Each robot has two shoulder covers that must keep out dust and splashes; 800 seals a year are needed.

The cover closes a cast rim. From the joint's axis the rim's outline is an arc of R70 over the top, straight sides at x = ±70, and a lower edge at y = −74 that rises to −72.5 at the sides, with R42 corners. The land is 8 wide. M4 screws stand at (0, 66), (±66, 0) and (±53.5, −56), each in a boss of radius 5.5.

The cover's edge is 2.5 wide and follows the same outline. Round each screw it widens to a flat lug of radius 7.3, level with the edge, which presses the seal there. At each screw it has a solid foot of radius 3.4 that runs out to the nearest edge and rests on the casting, holding the cover 1 mm off the land. Screw holes are not sealed. The covers come off for service.

The gap is fixed at 1 mm by the cover's feet, so the seal has to be soft enough not to lift them. Closed-cell EPDM foam, 1.5 thick, is squeezed by a third. It is cut flat on a steel-rule die.

The band lies 0.3 inside the rim's outline and is 7.7 wide. That is more than the cover's 2.5 mm edge needs, but it makes the ring easier to lay without stretching.

The screws are the leak paths, so the seal passes inside them. At each one a slot 7.2 wide opens to the outer edge and clears the foot by 0.2. Behind it the foam bulges inward to a radius of 6.7, which leaves 3.1 mm of band. Of that, 1.9 mm lies on the boss, the narrowest sealing width in the ring.

CAD program (CadQuery, mm):

```python
"""Shoulder gasket."""

import math
import cadquery as cq

FOAM = 1.5
PAD = {3: 2.8, 4: 3.4}
CHEEK_R = 70
CHEEK_DROP = 74
CHEEK_CORNER = 42
CHEEK_RIM = 8
CHEEK_SCREWS = [(0, 66), (-66, 0), (66, 0), (-53.5, -56), (53.5, -56)]
NOTCH_RUN = 8


def cheek_plate(inset=0, t=FOAM):
    r, corner, drop = CHEEK_R - inset, CHEEK_CORNER - inset, CHEEK_DROP - inset
    return (
        cq.Workplane("XY")
        .polyline([(-r, 0), (-r, 1.5 - drop), (0, -drop), (r, 1.5 - drop), (r, 0)])  # the lower edge rises each way as draft
        .threePointArc((0, r), (-r, 0))
        .close()
        .extrude(t)
        .edges("|Z")
        .edges("<<Y[-2]")
        .fillet(corner)
    )


def toward_edge(spot, inset):
    """The plane of a slot that runs from a screw out through the nearest edge."""
    x, y = spot
    cx, cy = 0, 0  # centre of the arc nearest the screw
    if y < 0:
        r, corner, drop = CHEEK_R - inset, CHEEK_CORNER - inset, CHEEK_DROP - inset
        rise = 1.5 / r
        cx = math.copysign(r - corner, x)
        cy = -drop + rise * (r - corner) + corner * math.hypot(1, rise)
    return cq.Plane(origin=(x, y, 0), xDir=(x - cx, y - cy, 0), normal=(0, 0, 1))


def foam_gasket(inset, rim, spots, stop, t=FOAM):
    """It runs inside the screws, so that their holes lie outside the seal."""
    r = stop + 0.2
    lands = cq.Workplane("XY").pushPoints(spots).circle(r + 3.1).extrude(t)
    hole = cheek_plate(rim, t).cut(lands)
    sheet = cheek_plate(inset, t).cut(hole)
    for spot in spots:
        notch = (
            cq.Workplane(toward_edge(spot, inset))
            .center(NOTCH_RUN / 2, 0)
            .slot2D(NOTCH_RUN + 2 * r, 2 * r)
            .extrude(t)
        )
        sheet = sheet.cut(notch)
    return sheet


def make_shoulder_gasket():
    return foam_gasket(0.3, CHEEK_RIM, CHEEK_SCREWS, PAD[4])


result = make_shoulder_gasket()
```
